Dry gas at up to 10 bar enters this block from a sensor block, rises through a valve seat and drops back to the outlet, with inlet and outlet on one axis 17.25 mm above the base of a 60x34.5 mm section. In mm from the valve's axis and the top face, the pressed-in seat (shank Ø6.04x4.5, head Ø8, lip 3.5 above the head's underside) has its lip 4.5 down; a tube collar Ø24x1.5 sits flush over a 19x1.5 O-ring, under a plate with M3 screws on 23x23; and the coil above reaches 20.5 upstream and must clear a cover that ends at the joint. The sensor block offers a Ø12 outlet and M3 threads on 52x22, sealed by another 19x1.5 O-ring, the outlet plate brings a 28x1.5 O-ring in its own groove and M3 screws on 33x25, and 3,000 blocks are built a year.

The gas must change level twice using drillings that a mill can reach, so every passage is straight. An 8 mm duct from the inlet ends just past the valve's axis, under the seat. A 4 mm hole, 6.5 mm off the axis, drops from the valve chamber into a second 8 mm duct from the outlet. Between seat bore and drop hole 1.5 mm of metal remains, 1.2 mm at the bore's chamfer, the thinnest wall between the two sides.

The chamber floor is 8 mm down, which puts the lip at 4.5 mm. The seat bore is 6 mm, for a 0.04 mm press fit.

Material is 6061-T6, anodised. With 48 mm of length and the valve in the middle, the coil clears the cover by 3.5 mm. Joint screws sink 25 mm into the outlet face, so M3x30 reaches the sensor block. Pressure inside the joint's groove gives 366 N, or 92 N a screw. The price is a side wall of only 1 mm beside each counterbore.

The part in CadQuery (millimetres):

```python
"""Valve block. The origin is on the valve's axis at the base, z points up and the gas flows along +x."""

from math import radians, tan
import cadquery as cq

PITCH = {3: 0.5, 4: 0.7}
CLEAR = {3: 3.4, 4: 4.5}
POINT = 140
WIDTH, HEIGHT, EDGE = 60, 34.5, 0.3
VALVE_L = 48
AXIS_Z = HEIGHT / 2
PLATE_SCREWS = (33, 25)
TIE_SCREWS, TIE_SINK_D, TIE_SINK = (52, 22), 6, 25  # valve block to sensor block
THREAD_DEPTH, SHORT_THREAD = 9.5, 7.5
CORD = 1.5
PORT_RING = 19
GROOVE_W, GROOVE_DEPTH, GROOVE_GRIP = 2.2, 1.15, 0.4  # the outer wall of a face groove grips its ring
WELL_D = 18
STEP_D = 22.2
RECESS_D = 24.2
COLLAR_T = 1.5
FLANGE_SCREWS = (23, 23)
DUCT_D, DUCT_PAST, CHAMBER_DEPTH, DROP_D, DROP_X = 8, 0.5, 8, 4, 6.5
SEAT_D = 6
SEAT_DRILL = 5.8
SEAT_BORE_L = 5.5
FLOOR_Z = HEIGHT - CHAMBER_DEPTH


def corners(size):
    return [(sx * size[0] / 2, sy * size[1] / 2) for sx, sy in ((-1, -1), (-1, 1), (1, 1), (1, -1))]


def across(x, way, z=AXIS_Z):
    """A plane square to the flow that faces downstream (1) or upstream (-1)."""
    return cq.Workplane(cq.Plane((x, 0, z), (0, way, 0), (way, 0, 0)))


def tip(d):
    return d / 2 / tan(radians(POINT / 2))


def drilled(body, plane, d, depth, points=((0, 0),)):
    drill = (
        cq.Workplane("XZ")
        .polyline([(0, 0), (d / 2, 0), (d / 2, -depth), (0, -depth - tip(d))])
        .close()
        .revolve(360, (0, 0, 0), (0, 1, 0))
        .val()
    )
    holes = plane.pushPoints(points).eachpoint(lambda loc: drill.moved(loc), True)
    return body.cut(holes)


def tapped(body, plane, d, depth, points):
    body = body.copyWorkplane(plane).pushPoints(points).circle(d / 2).cutBlind(-depth)
    return drilled(body, plane, d - PITCH[d], depth + 3 * PITCH[d], points)


def sealed_well(body, plane, depth):
    """A bore with a step for an O-ring and a recess for the collar that squeezes it."""
    for d, deep in ((RECESS_D, COLLAR_T), (STEP_D, COLLAR_T + GROOVE_DEPTH), (WELL_D, depth)):
        body = body.copyWorkplane(plane).circle(d / 2).cutBlind(-deep)
    return body


def ring_groove(body, plane, bore):
    radius = (bore - GROOVE_GRIP) / 2 + CORD
    return body.copyWorkplane(plane).circle(radius).circle(radius - GROOVE_W).cutBlind(-GROOVE_DEPTH)


def block(length, width, height):
    return (
        cq.Workplane("XY")
        .box(length, width, height, centered=(True, True, False))
        .edges("|Z")
        .chamfer(EDGE)
        .faces("|Z")
        .edges()
        .chamfer(EDGE)
    )


INLET_DUCT, OUTLET_DUCT = VALVE_L / 2 + DUCT_PAST, VALVE_L / 2 - DROP_X - DUCT_PAST

inlet = across(-VALVE_L / 2, -1)
outlet = across(VALVE_L / 2, 1)
top = cq.Workplane("XY", origin=(0, 0, HEIGHT))
floor = cq.Workplane("XY", origin=(0, 0, FLOOR_Z))

body = block(VALVE_L, WIDTH, HEIGHT)
body = ring_groove(body, inlet, PORT_RING)
body = drilled(body, inlet, DUCT_D, INLET_DUCT)

body = drilled(body, outlet, DUCT_D, OUTLET_DUCT)
body = tapped(body, outlet, 3, THREAD_DEPTH, corners(PLATE_SCREWS))
body = (
    body.copyWorkplane(outlet)
    .pushPoints(corners(TIE_SCREWS))
    .cboreHole(CLEAR[3], TIE_SINK_D, TIE_SINK)
)

body = sealed_well(body, top, CHAMBER_DEPTH)
body = tapped(body, top, 3, SHORT_THREAD, corners(FLANGE_SCREWS))

body = drilled(body, floor, SEAT_DRILL, FLOOR_Z - AXIS_Z)
body = (
    body.copyWorkplane(floor)
    .pushPoints([(0, 0)])
    .cskHole(SEAT_D, SEAT_D + 2 * EDGE, 90, SEAT_BORE_L)
)
body = drilled(body, floor, DROP_D, FLOOR_Z - AXIS_Z, [(DROP_X, 0)])

result = body
```
